Needed: a straight arm that carries a suction cup and also serves as a vacuum tank of at least 1.15 litres.

Distances run along the arm from the hub's axis.
- The arm starts on a flat hub face at 42 mm and is welded there airtight. A 6 mm passage in the hub joins its tank to that of the other arm on the same side, which has the hose port. A 3 mm cap closes the far end, with its outside at 500 mm.
- The cup's mount is a square sleeve with a 62 mm opening, which slides along the arm. Its hitch pin crosses the arm at 283 or at 435 mm, parallel to the frame's plane. At each place the pin runs in a steel tube of 16 mm outside diameter, welded in so that the tank stays closed.
- The cup pulls square to the frame, at most 417 mm from the axis. That is normally 785 N, or 1.57 kN if half the cups fail. With the pane upright, the same force acts in the frame's plane instead, and square to the arm when the frame is turned so that the arm lies level.

The inside sees up to 72 kPa below atmosphere, the outside rain and site dirt. Make 800 a year.

A closed square section does all three jobs: beam, slide and tank. I take 60 × 60 × 3 mm tube in S355, which leaves 1 mm to the sleeve on each side. It is sawn to 455 mm, from the hub's face to the cap.

The worst load bends the root with 1.57 kN × 375 mm = 589 N m, about 49 MPa. The vacuum adds about 12 MPa in the flat walls. Inside, 54 × 54 × 455 mm less the two cross tubes gives 1.3 litres.

At 283 and 435 mm a 16.25 mm hole goes through both side walls for the pin's tube. The holes lie at mid-depth for the cup's pull, where bending stress is lowest. With the pane upright they lie in the walls that bending stresses most. The root then sees no more than the same 589 N m, and the inner hole 1.57 kN × 134 mm = 210 N m, about 23 MPa on the section less its holes, which S355 carries easily.

Each hole is countersunk to 19.5 mm. The weld fills this groove and can be dressed flush without losing its seal. A raised bead would catch the sleeve, which has only that 1 mm.

The part in build123d (millimetres):

```python
"""Arm."""

from build123d import *

ARM, ARM_R = 60, 4.5  # square tube
ARM_WALL = 3
ARM_ROOT, ARM_TIP = 42, 500
CAP_T = 3
OUTER_PIN = 435  # cross hole for the outer cup place
PIN_TUBE_HOLE = 16.25
PIN_TUBE_SINK = 19.5  # filled by the weld, which is dressed flush
CUP_AT = 265
SLEEVE_PIN = 18
INNER_PIN = CUP_AT + SLEEVE_PIN
RIGHT, LEFT, BACK, FRONT, TOP, BOTTOM = (Vector(v) for v in ((1, 0, 0), (-1, 0, 0), (0, 1, 0), (0, -1, 0), (0, 0, 1), (0, 0, -1)))
SIDES = (-1, 1)


def facing(point, way):
    """A place on a face of a piece, with z out of the face."""
    return Plane(point, z_dir=way).location


def square_tube(size, wall, radius):
    with BuildSketch() as ring:
        RectangleRounded(size, size, radius)
        RectangleRounded(size - 2 * wall, size - 2 * wall, radius - wall, mode=Mode.SUBTRACT)
    return ring.sketch


with BuildPart() as arm:
    extrude(Plane.YZ.offset(ARM_ROOT) * square_tube(ARM, ARM_WALL, ARM_R), ARM_TIP - CAP_T - ARM_ROOT)
    with Locations(*[facing((length, 0, side * ARM / 2), TOP * side) for length in (INNER_PIN, OUTER_PIN) for side in SIDES]):
        CounterSinkHole(PIN_TUBE_HOLE / 2, PIN_TUBE_SINK / 2, 2 * ARM_WALL, 90)

result = arm.part
```
